A furnace's cooling air comes through a square steel tube with a butterfly damper. This part, on top of the tube, carries the damper's hand lever and holds its clamping screw. Measure from the spindle's axis.
- Tube: 100 mm wide with a 3 mm wall; its top is flat for 47 mm either side. Along the tube 65 mm is free toward the furnace and 55 mm the other way.
- Spindle: 10 mm, upright, guided by 10.2 mm holes in the tube's walls.
- Lever: 4.76 mm thick, fixed to the spindle. It turns 90° and has a curved slot at 32 mm radius.
- Wing screw: M6 × 12, in that slot, to one side across the tube.
- Air at 800 Pa acts on a blade 92 × 91 mm. The lever must stay where it is set.
- No air may leak at the screw.
- 25 a year.

A 3 mm tube wall holds barely three turns of an M6 thread, and a hole through it would leak. A pad on the wall solves both. It is laser-cut from 9.53 mm S235 and welded on. The screw passes 4.76 mm of lever and enters the pad by 7.2 mm, so it stops 2.3 mm short of the tube, which needs no hole there.

The air pushes with only 0.0008 × 92 × 91 = 6.7 N. If all of it acted at the blade's edge, 46 mm out, the screw at 32 mm would have to hold 10 N.

The spindle's hole is 10.5 mm, wider than the 10.2 mm holes in the tube. The tube therefore guides the spindle, and a slight shift in welding doesn't make it bind. 

The pad is 36 × 65 mm and reaches 45 mm toward the screw, inside the tube's flat. Thread and hole are masked when it is painted.

The model, in CadQuery:

```python
"""Damper pad."""

import cadquery as cq

T10 = 9.53
DAMPER_PAD_HOLE = 10.5
DAMPER_SLOT_R = 32
DAMPER_PAD = (-18, 18, -45, 20)

x0, x1, y0, y1 = DAMPER_PAD

result = (
    cq.Workplane("XY")
    .polyline([(x0, y0), (x1, y0), (x1, y1), (x0, y1)])
    .close()
    .moveTo(0, 0)
    .circle(DAMPER_PAD_HOLE / 2)
    .moveTo(0, -DAMPER_SLOT_R)
    .circle(6 / 2)
    .extrude(T10)
)
```
